Between shoulder and elbow of a humanoid robot's arm, one part has to carry the load and house the drive that turns the elbow about the upper arm's axis. Distances are down from the shoulder axis. At 62 mm a bracket ends in a flat face with a 72.85 mm spigot 2 mm long and six M4 holes on a 79.5 mm circle.

The drive is 72 mm in diameter and goes in from the top. It needs a 56 mm spigot bore and six M3 screws on a 66 mm circle, and its output face lies at 181 mm. Two cover halves are screwed on front and back with M3, at 74 mm down where they seat 44 mm from the arm's centre line, and at 177 mm down where they seat 39 mm from it. Cables enter from outside at 92 mm through a 16 mm rubber bush. Bending reaches 93 N m, and 600 parts are needed a year.

The drive is round and so is the load path, so a tube serves as housing and bone in one. It is turned from 6061-T6 tube, 118 mm long, with a 73 mm bore that lets the 72 mm drive slide in.

The top 17 mm are 88 mm in diameter. That gives a 7.5 mm wall, enough for six M4 threads 8.5 mm deep. Below, the outside tapers to 78 mm and the wall to 2.5 mm. The bending stress there is 93,000 / 10,800 = 9 MPa before the cable window is cut, so the thin wall costs no strength that matters.

A 6 mm floor at the lower end holds the 56 mm seat and the drive's sunk screws. It ends 1 mm short of the output face. The lower cover screws run into the edge of this floor, because the thin wall would hold too few threads.

The model, in FreeCAD:

```python
"""Upper arm tube."""

import FreeCAD as App
import Part
from FreeCAD import Vector

LEAD_IN = 0.3
PITCH = {2.5: 0.45, 3: 0.5, 4: 0.7, 5: 0.8, 6: 1.0, 8: 1.25}
CLEAR = {2.5: 2.9, 3: 3.4, 4: 4.5, 5: 5.5, 6: 6.6, 8: 9.0}
HEAD = {2.5: 4.5, 3: 5.5, 4: 7.0, 5: 8.5, 6: 10.0, 8: 13.0}  # ISO 4762
HEAD_ROOM = 0.6  # a counterbore over its head
UPPER_WELLS = [(-74, 44), (-177, 39)]  # z, and y of the seat
X, Y, Z = Vector(1, 0, 0), Vector(0, 1, 0), Vector(0, 0, 1)


def facing(way, x=0, y=0, z=0):
    """A place whose z looks along way."""
    return App.Placement(Vector(x, y, z), App.Rotation(Z, way))


def turned(angle):
    return App.Placement(Vector(), App.Rotation(Z, angle))


def circle_of(place, pcd, count, start=0):
    """Places on a bolt circle; the first lies start degrees from x."""
    out = App.Placement(Vector(pcd / 2, 0, 0), App.Rotation())
    return [place * turned(start + 360 * k / count) * out for k in range(count)]


def rod(d, z0, z1):
    return Part.makeCylinder(d / 2, z1 - z0, Vector(0, 0, z0))


def spun(*profile):
    """A solid of revolution through (r, z) corners; a third number chamfers that corner."""
    corners, points = [Vector(p[0], 0, p[1]) for p in profile], []
    for k, corner in enumerate(corners):
        if len(profile[k]) > 2:
            for j in (k - 1, (k + 1) % len(corners)):
                points.append(corner + (corners[j] - corner).normalize() * profile[k][2])
        else:
            points.append(corner)
    face = Part.Face(Part.makePolygon(points + points[:1]))
    return Part.makeSolid(face.revolve(Vector(), Z, 360).Shells[0])


def placed(shape, places):
    return [shape.transformed(p.toMatrix()) for p in places]


def tapped(places, m, depth, through=False):
    """Threads below the places; a blind one is drilled three pitches deeper."""
    core, end = (m - PITCH[m]) / 2, -depth - 3 * PITCH[m]
    if through:
        hole = rod(m, -depth, 0.5)
    else:
        hole = spun((0, 0), (m / 2, 0), (m / 2, -depth), (core, -depth), (core, end), (0, end))
    return placed(hole, places)


def drilled(places, m, depth, sunk):
    """Clearance holes below the places where screw heads bear, counterbored by sunk above them."""
    r, wide = CLEAR[m] / 2, (HEAD[m] + HEAD_ROOM) / 2
    hole = spun((0, -depth), (r, -depth), (r, 0), (wide, 0), (wide, sunk), (0, sunk))
    return placed(hole, places)


# The size 20 drive
plate, seat = 6, 56
pcd, count, m = 66, 6, 3

SHELF_Z, TUBE_R, TUBE_BORE = (-62, -53), (39, 44), 73
top, end, bore = SHELF_Z[0], -180, TUBE_BORE / 2

# Where the heads of the screws bear that hold link, reducer and motor housing together.
MOUNT_HOLES = circle_of(App.Placement(Vector(0, 0, end + m), App.Rotation(X, 180)), pcd, count)
TUBE_SCREWS = circle_of(App.Placement(Vector(0, 0, top), App.Rotation()), 79.5, 6)
UPPER_SCREWS = [facing(Y, 0, y, z) for z, y in UPPER_WELLS]
TUBE_WINDOW = turned(125) * facing(X, TUBE_R[0], 0, -92)

tube = spun(
    (bore, top, 0.5),
    (TUBE_R[1], top, 0.5),
    (TUBE_R[1], top - 17),
    (TUBE_R[0], top - 21),
    (TUBE_R[0], end, 0.5),
    # the H7 pilot bore for the drive's housing
    (seat / 2, end),
    (seat / 2, end + plate - LEAD_IN),
    (seat / 2 + LEAD_IN, end + plate),
    (bore, end + plate),
)

holes = drilled(MOUNT_HOLES, m, plate - m, m)
holes += tapped(TUBE_SCREWS, 4, 8.5)
holes += tapped([turned(a) * p for a in (0, 180) for p in UPPER_SCREWS], 3, 11.5, through=True)
holes += placed(rod(16, -6, 6), [TUBE_WINDOW])

result = tube.cut(holes)
Part.show(result)
```
